Where a robot's forearm meets its elbow, fourteen countersunk screws sit round the joint in a shallow groove. They need a cover that people can touch and wipe.

- Groove: Ø75 at the bottom and 9 mm wide, between shoulders of Ø79.
- Screw heads: 7.5 mm across, centred 4.8 mm from one shoulder, level with the groove's bottom.
- The cover lies flush with both links and stays put as the arm moves.
- A technician removes and refits it without tools, with the arm assembled.
- Sealing against water is done elsewhere.
- Indoors, 0 to 45 °C; white, like the links. 1,000 a year.

A clip-on plastic ring would need a split and a catch, and both would show. An endless rubber band holds by its own stretch and leaves nothing to snag. Silicone takes a white colour and stretches easily.

I mould it 1% under its fitted size: Ø74.25 inside and Ø78.25 outside. On the Ø75 seat it grips lightly, and its 2 mm wall comes up level with the Ø79 links. To get off the groove it must pass over Ø79, a stretch of about 6%, which fingers manage. It can then wait on the forearm while the screws are turned.

The width is the groove's full 9 mm, so neither edge leaves a gap for dirt. The section is a plain rectangle, and the mould parts at one edge, where flash is easily trimmed.

The model, in FreeCAD:

```python
"""Mid band."""

import FreeCAD as App
import Part
from FreeCAD import Vector

STRETCH = 0.01
r = 39.5
band = 9
seat = 37.5

under = STRETCH * seat
outer = Part.makeCylinder(r - under, band)
inner = Part.makeCylinder(seat - under, band)

result = outer.cut(inner)
Part.show(result)
```
